The suspension links and dampers on our robot chassis end in ball joints, and 19 of these need a fork to hold them. Please design one fork for all 19 places, which makes 5,700 a year.

Take the bolt's axis as datum. The joint's inner ball is 24 mm wide over its shoulders and takes an M10 bolt. The eye around it swings freely and reaches up to 17 mm from the axis. The fork is welded to flat steel faces 30 mm wide, 22 mm from the axis; it may overhang their edges by 1 mm. At the upper ends of the two front dampers, the face's middle lies 2.5 mm outboard of the joint's.

The hardest-worked link pulls and pushes with 2.8 kN, and a damper pushes with up to 3.5 kN when one wheel hits a bump. When the bolt is tightened, the ball must be clamped firmly. It gets mud, water and paint.

A U folded from 3 mm S235 gives both lugs and the foot in one blank, with two bends and no welding inside the fork. That matters at 5,700 a year.

The gap is 24.2 mm, so the 24 mm ball slips in and the bolt has only 0.2 mm to draw the lugs together. A gauge block sets that gap on the brake. The foot measures 30 × 30.2 mm, to suit the 30 mm faces. Above the two front dampers, though, a foot in line with the joint would overhang the inner edge by 15.1 + 2.5 − 15 = 2.6 mm, which is 1.6 mm too much. The frame's designer is therefore asked to set these two forks, and the dampers' upper joints with them, 2.5 mm outboard in the welding jig. On the middle of the face, the foot overhangs each edge by 15.1 − 15 = 0.1 mm. Over the damper's length of 177 mm the shift is a tilt of 0.8°, which its ball joints take up. The foot's inside lies 19 mm from the bolt, which leaves 2 mm around a 17 mm eye.

The lugs stay 30 mm wide at the 10.2 mm hole. Across the hole, 2.8 kN over 2 × 3 × 19.8 mm² is 24 MPa; under a damper's push, the bolt's bearing pressure is 3,500 / (2 × 3 × 10) = 58 MPa. Both are low for S235. The lug tops are rounded at 13 mm.

CAD program (OpenSCAD, mm):

```openscad
// Clevis. Origin: its eye; the bolt runs along y and the web lies below. Its gap is set on a gauge block, and the bolt draws it onto the ball's shoulders.

$fn = 96;

BALL_W = 24;
PIVOT_HOLE = 10.2;
LUG_T = 3;
LUG_GAP = BALL_W + 0.2;
LUG_R = 13;
CLEVIS_H = 22;
CLEVIS_L = 30;
eps = 0.01;

// A rectangle standing on y = 0 with its two lower corners rounded.
module round_bottomed(width, height, r) {
    hull() {
        for (side = [-1, 1])
            translate([side * (width / 2 - r), r]) circle(r);
        translate([-width / 2, r]) square([width, height - r]);
    }
}

// The section of a folded U whose web's outside lies on y = 0.
module channel(width, height, t, r) {
    difference() {
        round_bottomed(width, height, r + t);
        translate([0, t]) round_bottomed(width - 2 * t, height, r);
    }
}

// The clevis seen along the bolt, with its eye.
module side_outline() {
    difference() {
        hull() {
            for (side = [-1, 1])
                translate([side * (CLEVIS_L / 2 - LUG_R), 0]) circle(LUG_R);
            translate([-CLEVIS_L / 2, -CLEVIS_H - eps]) square([CLEVIS_L, CLEVIS_H + eps]);
        }
        circle(d = PIVOT_HOLE);
    }
}

module clevis() {
    intersection() {
        translate([0, 0, -CLEVIS_H])
            rotate([90, 0, 90])
                linear_extrude(height = CLEVIS_L + 2 * eps, center = true)
                    channel(LUG_GAP + 2 * LUG_T, CLEVIS_H + LUG_R + eps, LUG_T, LUG_T);
        rotate([90, 0, 0])
            linear_extrude(height = 2 * LUG_GAP, center = true)
                side_outline();
    }
}

clevis();
```
